In a sealed round housing with an 80 mm bore, a steering servo hangs with its output shaft pointing down on the housing's axis. This part carries it, and a circuit board above it.

From that axis:
- Servo body 40 × 20 mm, its centre 10 mm along x. Its ears rest on top, with M3 screws at x −14 and 34, y ±5.
- Four pillars stand below at 30 mm radius, at 50°, 130°, 230° and 310°. An M4 screw goes down through each.
- Three M3 standoffs for the board at (0, 32), (0, −32) and (−32, 0).
- Peak servo torque 6.5 N m, both ways.
- Lowered in from above and removable for repair. Dry inside.
- Ten a year.

All the interfaces lie in one plane, so a flat disc is enough: 3 mm 6061, laser-cut and then tapped in a jig.

The disc is 79 mm across, 0.5 mm clear of the bore all round, so it drops in with the servo already on it. The board follows, because it covers the pillars' screws. The window is 40.6 × 20.6 mm. It lets the servo's body through and leaves the ears on solid metal.

At peak torque each pillar screw takes 6.5 / (4 × 0.030) = 54 N sideways, which friction under an M4 head holds easily. Those holes are 4.5 mm, so the servo can be shifted a little to line up with the shaft below before tightening.

The M3 holes for servo and standoffs are threaded in the plate itself. 3 mm gives six turns, enough for these loads, and no loose nuts have to be held inside a narrow housing.

The part in OpenSCAD (millimetres):

```openscad
// Servo plate.

$fn = 96;

POD_BORE = 80;
SERVO = [40, 20];
SERVO_X = 10;
SERVO_SCREWS = [for (x = [-14, 34], y = [-5, 5]) [x, y]];
SERVO_PLATE_T = 3;
SERVO_PILLAR_R = 30;
SERVO_PILLAR_ANGLES = [50, 130, 230, 310];
NODE_HOLES = [[0, 32], [0, -32], [-32, 0]];
CLEAR_M4 = 4.5;

function polar(r, angle) = [r * cos(angle), r * sin(angle)];

module holes(places, d) {
    for (p = places)
        translate(p) circle(d = d);
}

module rounded_rectangle(size, r) {
    offset(r = r)
        square([size[0] - 2 * r, size[1] - 2 * r], center = true);
}

SERVO_PILLARS = [for (a = SERVO_PILLAR_ANGLES) polar(SERVO_PILLAR_R, a)];

module plate() {
    linear_extrude(height = SERVO_PLATE_T)
        difference() {
            circle(r = POD_BORE / 2 - 0.5, $fn = 192);
            translate([SERVO_X, 0])
                rounded_rectangle([SERVO[0] + 0.6, SERVO[1] + 0.6], 1.5);
            holes(SERVO_PILLARS, CLEAR_M4);
            holes(concat(SERVO_SCREWS, NODE_HOLES), 3);
        }
}

plate();
```
